A rubber track of 23 mm pitch, 96 mm wide, is driven by two rows of inner lugs, each 18 mm wide along an edge, 7.5 mm high and 8.3 mm thick at the root, with the cords 2.5 mm outside the belt's inner face. The wheel that drives it, with up to 26 N m in mud and grit, bolts to a hub 56.9 mm in diameter whose end face lies 13 mm outboard of the track's middle plane, with four M5 threads on a 38 mm circle and a 23 mm washer at its centre; a bearing housing 52 mm in diameter reaches from the hull to 20.5 mm inboard of that plane. A cover 71 mm above the axis limits the height, and 300 wheels are needed a year.

The hub and housing must sit inside the wheel, so it is a hollow drum with a 57 mm bore from the hull side. Thirteen teeth give a radius of 13 × 23 / 2π − 2.5 = 45.1 mm. The gaps are 8.6 mm deep, 1.1 more than the lugs, and leave 8 mm of wall over the bore; twelve teeth would leave only 4.

I turn it from acetal, which doesn't rust and wears gently on rubber, and mill the teeth of each 17 mm ring from its own end. Inside each ring an 8 mm plain rim runs between the lug rows, 1 mm clear of them, and keeps the track from walking off. Between the rims the drum narrows to 72 mm.

An 11 mm web bears on the hub's face. Its bore of 28 mm clears the washer, and its four holes are 7 mm, to take metal sleeves: screws clamping bare acetal would work loose as it creeps.

CAD program (build123d, mm):

```python
"""Sprocket."""

from functools import cache
from math import cos, pi, radians, sin
from build123d import *

BAND = 5
TRACK_PITCH = 23
TEETH = 13
SPROCKET_R = TRACK_PITCH * TEETH / (2 * pi) - BAND / 2
SPROCKET_W, TOOTH_W, ROOT_R, GAP_R, GAP_FLARE = 92, 17, 36.5, 4.5, 16
GUIDE_W, WAIST_D = 8, 72  # a plain rim inside each ring of teeth runs between the lugs
RECESS_D, RECESS, WEB, WEB_BORE, SPROCKET_PCD, LIMITER_D = 57, 22, 11, 28, 38, 7


def polar(r, angle):
    return r * cos(radians(angle)), r * sin(radians(angle))


SPROCKET_HOLES = [polar(SPROCKET_PCD / 2, 90 * k) for k in range(4)]


def outline(points, plane=Plane.XY, radius=0):
    with BuildSketch(plane) as sketch:
        with BuildLine():
            FilletPolyline(*points, radius=radius, close=True) if radius else Polyline(*points, close=True)
        make_face()
    return sketch.sketch


def cut_holes(plane, spots, d, depth):
    """Round holes from a plane, to a depth on both of its sides."""
    with BuildSketch(plane) as sketch:
        with Locations(*spots):
            Circle(d / 2)
    extrude(sketch.sketch, depth, both=True, mode=Mode.SUBTRACT)


def turned(profile):
    """A body of revolution about z from its half section (r, z)."""
    revolve(outline(profile, Plane.XZ), Axis.Z)


@cache
def tooth_gap():
    """One gap of the sprocket, on the -x side."""
    centre, flank = Vector(-ROOT_R - GAP_R, 0), Vector(polar(10, 180 - GAP_FLARE))
    root = centre + Vector(polar(GAP_R, 90 - GAP_FLARE))
    with BuildSketch() as sketch:
        with BuildLine():
            Polyline(root, root + flank, ((root + flank).X, -(root + flank).Y), (root.X, -root.Y))
            ThreePointArc((root.X, -root.Y), (-ROOT_R, 0), root)
        make_face()
    return sketch.sketch


@cache
def make_sprocket():
    half, floor, recess, waist = SPROCKET_W / 2, SPROCKET_W / 2 - RECESS, RECESS_D / 2, SPROCKET_W / 2 - TOOTH_W - GUIDE_W
    with BuildPart() as part:
        turned([(recess + 1, -half), (SPROCKET_R, -half), (SPROCKET_R, -waist), (WAIST_D / 2, -waist), (WAIST_D / 2, waist), (SPROCKET_R, waist),
                (SPROCKET_R, half), (recess, half), (recess, floor), (WEB_BORE / 2, floor), (WEB_BORE / 2, floor - WEB),
                (recess, floor - WEB), (recess, 1 - half)])
        with BuildSketch(Plane.XY.offset(-half), Plane.XY.offset(half - TOOTH_W)):
            with PolarLocations(0, TEETH):
                add(tooth_gap())
        extrude(amount=TOOTH_W, dir=(0, 0, 1), mode=Mode.SUBTRACT)
        cut_holes(Plane.XY.offset(floor), SPROCKET_HOLES, LIMITER_D, WEB)
    return part.part


result = make_sprocket()
```
